- Rear half of a two-pole, 200 A contactor. It insulates the poles, at x = ±16 mm, from each other and from the earthed backplate.
- Datum: backplate face; shaft axis and middle of the poles (x right, y up, z forward).
- Backplate: M5 threads at (-42.5, ±81), (42, -55), (42, 30). Window 48 x 20 at (-54, 0); box wall at z = -7.5.
- Shaft: 16 mm journals along x at z = 28, swinging 44 degrees.
- Front housing: meets the base at z = 28; 4.2 mm tapping screws at (-40, ±52), (41.5, ±14); 4.2 mm holes for locating pegs at (-40.5, ±34).
- Load bars: copper 24 x 4, tops at z = 19, y = -91 to -27. M4 threads for screws from behind at x = ±8.5 and ±23.5, y = -72. Under each bar a clinch nut, 11 mm across and 4 mm high, at y = -78.5; under the left one also a tab 6.3 x 0.8, at x = -24, from y = -84 downward. Tightening cables twists them.
- Live braids sag to z = 3.5.
- Solenoids: screwed to a face at x = -48, at y = ±65, z = 21; 240 N blows.
- Spring anchor pin: 5.9 mm, along x at z = -1; 160 N.
- 3,000 a year.

The bars heat this part and its screws load it permanently, so it is pressed from BMC, a thermoset that does not creep under them. Deep walls have 0.6 degrees of draft, and a slide forms the solenoids' face.

The parting plane runs through the shaft, so the rotor is simply laid into three half bearings of 16.35 mm. A wall at least 4.4 mm thick parts the poles, and a 3 mm floor lies between braids and backplate.

Each load bar rests on a shelf at z = 15, between ledges 3.5 mm high. With 0.4 mm of play they take the twist of the cable screw, which the bar's own small screws would otherwise carry.

The solenoids' wall is 3 mm thick. A pillar 10 mm wide behind each screw ties it to the case, and a 6 mm buttress beyond takes the blow.

The anchor pin lies behind the backplate's face. A post therefore drops 6.5 mm through the window and stops 1 mm short of the box wall.

The model, in CadQuery:

```python
"""Contactor base. The rear half of the contactor: feet, load bays, and the rear halves of the shaft's three bearings."""

from math import copysign, radians, tan
import cadquery as cq

POLE_PITCH = 32
DRAFT = 0.6
POLES = (-POLE_PITCH / 2, POLE_PITCH / 2)
SHAFT_Z = 28
CASE_X = 35
CASE_Y = (-92, 74)
CASE_TOP = 98.5
CHAMBER_Y = 36.2
BAY_X = 13.8
BAY_Y = 38.3
JOURNAL_D = 16
JOURNAL_PLAY = 0.35
FOOT_T, FOOT_L, FOOT_W, FOOT_R, FOOT_HOLE = 5, 18, 14, 2, 5.7
LEFT_FEET, RIGHT_FEET = [(-42.5, -81), (-42.5, 81)], [(42, -55), (42, 30)]
FEET = LEFT_FEET + RIGHT_FEET
LEFT_CASE_SCREWS, RIGHT_CASE_SCREWS = [(-40, -52), (-40, 52)], [(41.5, -14), (41.5, 14)]
CASE_SCREWS = LEFT_CASE_SCREWS + RIGHT_CASE_SCREWS
SCREW_POST = (14, 10)
BASE_EAR_W = 11
CASE_PEGS = [(-40.5, -34), (-40.5, 34)]
PEG_POST = (14, 7)
PEG_D = 4
PEG_H = 3
ANCHOR_POST_W, ANCHOR_POST_H, ANCHOR_DROP = 12, 16, 6.5
MOUNT_X = -48
MOUNT_WALL = 3
PILLAR_W = 10
BUTTRESS_Y = 75.5
PILOT_D, PILOT_L = 3.4, 14  # for 4.2 tapping screws
BAR_W = 24
BAR_T = 4
SHELF_T = 5.6
BAR_LEDGE, BAR_PLAY = 3.5, 0.4  # each bar lies between two ledges, which take the torque of its lug's screw
LOAD_TOP = 19
LOAD_LUG_Y = -78.5
BAR_FIX = [(-7.5, -6.5), (7.5, -6.5)]  # from each lug's middle, y outward; the screws' tips keep the lug from turning
BAR_SCREW_HOLE, NUT_SLOT_W, NUT_SLOT_L = 4.5, 12, 14
BASE_FLOOR, LOAD_SHELF_END = 3, -33
BLADE_W = 6.3
SENSE_X, SENSE_FROM, SENSE_L = 8, 5.5, 17
SOLENOID_Z = 49
SOLENOID_Y = 28.5
EAR_Y = 28
EAR_Z = 36.5
CHEEK_T = 3
INNER_CHEEK_X = -54.2
SOCKET_W = 14.5
OUTER_CHEEK_X = INNER_CHEEK_X - SOCKET_W - CHEEK_T
ANCHOR_Z = -1
ANCHOR_L = 34
ANCHOR_HOLE = 6
BRACKET_T = 2
BRACKET_X = OUTER_CHEEK_X - 0.3 - BRACKET_T


def block(x0, x1, y0, y1, start, end, draft=0, r=0):
    """A block from start to end in z, narrowing by the draft, with its upright corners rounded."""
    outline = cq.Sketch().rect(abs(x1 - x0), abs(y1 - y0))
    if r:
        outline = outline.vertices().fillet(r).reset()
    return (
        cq.Workplane("XY", origin=((x0 + x1) / 2, (y0 + y1) / 2, start))
        .placeSketch(outline)
        .extrude(end - start, taper=draft)
    )


def bar_screws(x, y):
    return [(x + dx, y + dy * copysign(1, y)) for dx, dy in BAR_FIX]


def mounting_wall(height):
    """The wall that carries the coil frames, tied to the poles by a pillar behind each frame's screw; a buttress beyond it takes the plunger's blow."""
    ears = [side * (SOLENOID_Y + EAR_Z) for side in (-1, 1)]
    x0, x1 = MOUNT_X - 3, 2 - CASE_X
    wall = (
        cq.Workplane("XY")
        .pushPoints([((x0 + x1) / 2, y) for y in ears])
        .rect(x1 - x0, PILLAR_W)
        .extrude(height, taper=DRAFT)
    )
    for y in ears:
        wall = wall.union(
            block(MOUNT_X - 1, MOUNT_X + MOUNT_WALL + 0.3, copysign(SOLENOID_Y + 0.5, y), y, 0, height, DRAFT)
        ).union(
            block(MOUNT_X - 1, MOUNT_X + 2 * MOUNT_WALL, y, copysign(BUTTRESS_Y, y), 0, height, DRAFT)
        )
    return wall


def mounting_side(screw_z):
    """All that lies beyond the upright face for the coil frames, with the holes in that face."""
    face = cq.Workplane("YZ", origin=(MOUNT_X, 0, 0))
    pilots = (
        face.pushPoints([(side * (SOLENOID_Y + EAR_Z), screw_z) for side in (-1, 1)])
        .circle(PILOT_D / 2)
        .extrude(PILOT_L)
    )
    anchor = (
        cq.Workplane("YZ", origin=(MOUNT_X, 0, ANCHOR_Z))
        .circle((ANCHOR_HOLE + 0.1) / 2)
        .extrude(BRACKET_X + ANCHOR_L + 1 - MOUNT_X)
    )
    room = block(2 * MOUNT_X, MOUNT_X, 2 * CASE_Y[0], 2 * CASE_Y[1], -CASE_TOP, 2 * CASE_TOP)
    return room.union(pilots).union(anchor)


def seat_width(height):
    """The width of a bar's seat, so far above its shelf."""
    return BAR_W + BAR_PLAY + 2 * height * tan(radians(DRAFT))


def bar_seat(x, y, z, sense_tab):
    """A slot in a shelf for a bar's clinch nut, holes for its two screws, and a recess for its sense tab."""
    slot = (
        cq.Workplane("XY", origin=(x, y + copysign(NUT_SLOT_L / 2, y), z))
        .slot2D(NUT_SLOT_L + NUT_SLOT_W, NUT_SLOT_W, 90)
        .extrude(-SHELF_T, taper=1)
    )
    holes = (
        cq.Workplane("XY", origin=(0, 0, z))
        .pushPoints(bar_screws(x, y))
        .circle(BAR_SCREW_HOLE / 2)
        .extrude(-SHELF_T)
    )
    seat = slot.union(holes)
    if sense_tab:
        recess = (
            cq.Workplane("XY", origin=(x - SENSE_X, y - SENSE_FROM - SENSE_L / 2, z))
            .rect(BLADE_W + 1, SENSE_L + 1)
            .extrude(-1)
        )
        seat = seat.union(recess)
    return seat


def base_room(x):
    """The hollow under a load bar's shelf, for its screws and nut."""
    return block(
        x - BAY_X, x + BAY_X, CASE_Y[0] + 2.5, LOAD_SHELF_END - 3, 0, LOAD_TOP - BAR_T - SHELF_T, DRAFT, r=1.5
    )


shelf, wide = LOAD_TOP - BAR_T, CASE_X + 0.3
seat = seat_width(SHAFT_Z - shelf) / 2

base = block(-wide, wide, *CASE_Y, 0, SHAFT_Z, DRAFT, r=1.5)
base = base.union(mounting_wall(SHAFT_Z))
base = base.union(
    cq.Workplane("XY").pushPoints(LEFT_CASE_SCREWS).rect(*SCREW_POST).extrude(SHAFT_Z, taper=DRAFT)
)
base = base.union(
    cq.Workplane("XY").pushPoints(CASE_PEGS).rect(*PEG_POST).extrude(SHAFT_Z, taper=DRAFT)
)
for x, y in RIGHT_CASE_SCREWS:
    base = base.union(
        cq.Workplane("XY", origin=((CASE_X + 2 + x) / 2, y, 0))
        .slot2D(x - CASE_X - 2 + BASE_EAR_W, BASE_EAR_W)
        .extrude(SHAFT_Z, taper=DRAFT)
    )
for x, y in RIGHT_FEET:
    base = base.union(
        block(x - 1 - FOOT_L / 2, x - 1 + FOOT_L / 2, y - FOOT_W / 2, y + FOOT_W / 2, 0, FOOT_T, 1, r=FOOT_R)
    )
for x, y in LEFT_FEET:
    base = base.union(
        block(
            MOUNT_X - FOOT_R, 1 - CASE_X, y - copysign(FOOT_W, y), y + copysign(FOOT_W / 2, y), 0, FOOT_T, 1, r=FOOT_R
        )
    )
for end in (ANCHOR_POST_H, -ANCHOR_DROP):
    base = base.union(
        block(MOUNT_X - 1, 2 - CASE_X, -ANCHOR_POST_W / 2, ANCHOR_POST_W / 2, 0, end, DRAFT)
    )
base = base.union(
    cq.Workplane("XY", origin=(0, 0, SHAFT_Z)).pushPoints(CASE_PEGS).circle(PEG_D / 2).extrude(PEG_H, taper=1)
)

for x in POLES:
    base = (
        base.cut(block(x - BAY_X, x + BAY_X, LOAD_SHELF_END, CHAMBER_Y - 0.7, SHAFT_Z, BASE_FLOOR, DRAFT))
        .cut(block(x - BAY_X, x + BAY_X, CASE_Y[0] - 1, 0, SHAFT_Z, shelf + BAR_LEDGE, DRAFT))
        .cut(block(x - seat, x + seat, CASE_Y[0] - 1, 0, SHAFT_Z, shelf, DRAFT))
        .cut(block(x - BAY_X, x + BAY_X, BAY_Y, CASE_Y[1] + 3, SHAFT_Z, 0, DRAFT, r=1.5))
        .cut(bar_seat(x, LOAD_LUG_Y, shelf, sense_tab=x < 0))
        .cut(base_room(x))
    )
base = base.cut(
    cq.Workplane("YZ", origin=(-wide, 0, SHAFT_Z)).circle((JOURNAL_D + JOURNAL_PLAY) / 2).extrude(2 * wide)
)
base = base.cut(
    cq.Workplane("XY", origin=(0, 0, FOOT_T)).pushPoints(FEET).circle(FOOT_HOLE / 2).extrude(-FOOT_T, taper=1)
)
base = base.cut(
    cq.Workplane("XY", origin=(0, 0, SHAFT_Z))
    .pushPoints(CASE_SCREWS)
    .circle((PILOT_D + 0.25) / 2)
    .extrude(-PILOT_L, taper=DRAFT)
)
base = base.cut(mounting_side(SOLENOID_Z - EAR_Y))

result = base
```
